- Joins a small robot's drive wheel to the last gear of its gearbox.
- Datum: the wheel-side face of the outer bush; positive toward the wheel.
- Two bushes, bore 4.04 mm, lie at 0 to -4 and -6.8 to -10.8.
- The gear sits from -11 to -18.5; a lid closes the box at -18.8. The hub starts just clear of the bush and reaches 11.5. Both are plastic, pressed on, and bored to suit the axle.
- Assembly: axle and gear go in together from the lid's side; the hub follows from the other.
- Wheel: 70 mm diameter, middle at 4. It brings 16 N upward, up to 16 N sideways at the floor, and 0.8 N m of torque at stall.
- Speed 85 rpm; grease inside, damp and grit outside.
- 120,000 a year.

A short steel pin with a head, in this number, is a cold-heading job: one blow in C10C. Its two knurls are rolled on afterwards, as a thread is.

The journal is 4 mm and runs through both bushes. Toward the wheel it steps down to 3.6 mm, because that end has to pass through the bushes and still leave height for a knurl that grips the hub. The step lies 0.2 mm outside the bush, so the hub seats against it and isn't pressed onto the bronze. The axle floats by 0.2 mm each way: a side push toward the gears closes that gap, and the hub then runs on the bush's face.

The weakest section is the start of the hub's knurl, at 1, where the grooves leave a core of 3.3 mm. The wheel's weight acts 3 mm further out and the side force at a radius of 35 mm: 16 × 3 + 16 × 35 = 608 N mm, over a section modulus of 3.53 mm³, is 172 MPa. Stall torque gives 113 MPa in shear. Together that is an equivalent stress of about 260 MPa, which cold-worked mild steel stands.

At the gear end a head, 6 mm wide and 1.2 mm thick, keeps the gear from walking off. It ends 0.4 mm short of the lid. The whole axle is 29.4 mm long.

Smooth seats can't carry the stall torque. On the gear's 6.2 mm of journal, 0.8 N m is 400 N, or 5.1 MPa; at a friction of 0.2 the press fit would have to keep up 26 MPa, and plastic creeps until it slips. So the axle has two straight knurls: 4.2 mm over the crests from -11.5 to -17 for the gear, which needn't pass the bushes, and 3.9 mm from 1 to 10 for the hub, which must, and does with 0.14 mm to spare.

With bores no wider than the plain axle, the gear's 32 teeth bear on 32 × 0.1 × 5.5 = 17.6 mm² and the hub's 20 teeth on 20 × 0.15 × 9 = 27 mm². Stall torque presses on them with 390 N and 427 N, which is 22 MPa and 16 MPa; ABS and damp nylon yield at about 40 MPa.

CAD program (FreeCAD, mm):

```python
"""Wheel axle. Its z = 0 lies 6 mm from the brief's datum, on the gear's side, and the wheel's end points to -z."""

import math
import FreeCAD as App
import Part
from FreeCAD import Vector

WHEEL_W = 18
TRACK = 212
ARM_Y = 116
AXLE_D = 4
BEARING_OUT = 6
LEVELS = [(1.9, 4.6), (4.9, 8.2), (8.5, 12.5)]


def knurl(root, crest, teeth, z0, z1):
    """Straight teeth along z; root and crest are diameters."""
    corners = []
    for k in range(2 * teeth):
        r, a = (crest if k % 2 else root) / 2, math.pi * k / teeth
        corners.append(Vector(r * math.cos(a), r * math.sin(a), z0))
    return Part.Face(Part.makePolygon(corners + corners[:1])).extrude(Vector(0, 0, z1 - z0))


WHEEL_OUT = ARM_Y - (TRACK + WHEEL_W) / 2  # from z = 0 to the wheel's side next to the gearbox
AXLE_END, AXLE_SHOULDER, AXLE_END_D = -WHEEL_OUT - WHEEL_W + 2, -BEARING_OUT - 0.2, 3.6  # the thin end's knurl passes through the bushes
KNURLS = [(3.8, 4.2, 32, 5.5, 11), (3.3, 3.9, 20, -16, -7)]  # the gear's and the hub's: root, crest, teeth, and z from and to

top = LEVELS[2][1]
head = Part.makeCylinder(3, 1.2, Vector(0, 0, top - 1.3))
head = head.makeFillet(0.3, [e for e in head.Edges
                             if isinstance(e.Curve, Part.Circle) and abs(e.CenterOfMass.z - (top - 0.1)) < 1e-3])

axle = Part.makeCone(AXLE_END_D / 2 - 0.4, AXLE_END_D / 2, 0.5, Vector(0, 0, AXLE_END))
axle = axle.multiFuse([
    Part.makeCylinder(AXLE_END_D / 2, AXLE_SHOULDER - 0.3 - (AXLE_END + 0.5), Vector(0, 0, AXLE_END + 0.5)),
    Part.makeCone(AXLE_END_D / 2, AXLE_D / 2, 0.3, Vector(0, 0, AXLE_SHOULDER - 0.3)),
    Part.makeCylinder(AXLE_D / 2, top - 1.3 - AXLE_SHOULDER, Vector(0, 0, AXLE_SHOULDER)),
    head,
]).removeSplitter()

for root, crest, teeth, z0, z1 in KNURLS:
    inner, low, high = root / 2 - 0.2, z0 + 0.1, z1 - 0.1
    ring = Part.makeCylinder(crest / 2, high - low, Vector(0, 0, low)).cut(
        Part.makeCylinder(inner, high - low, Vector(0, 0, low)))
    axle = axle.cut(ring)  # makes room for the grooves
    axle = axle.fuse(knurl(root, crest, teeth, z0, z1)).removeSplitter()

result = axle
Part.show(result)
```
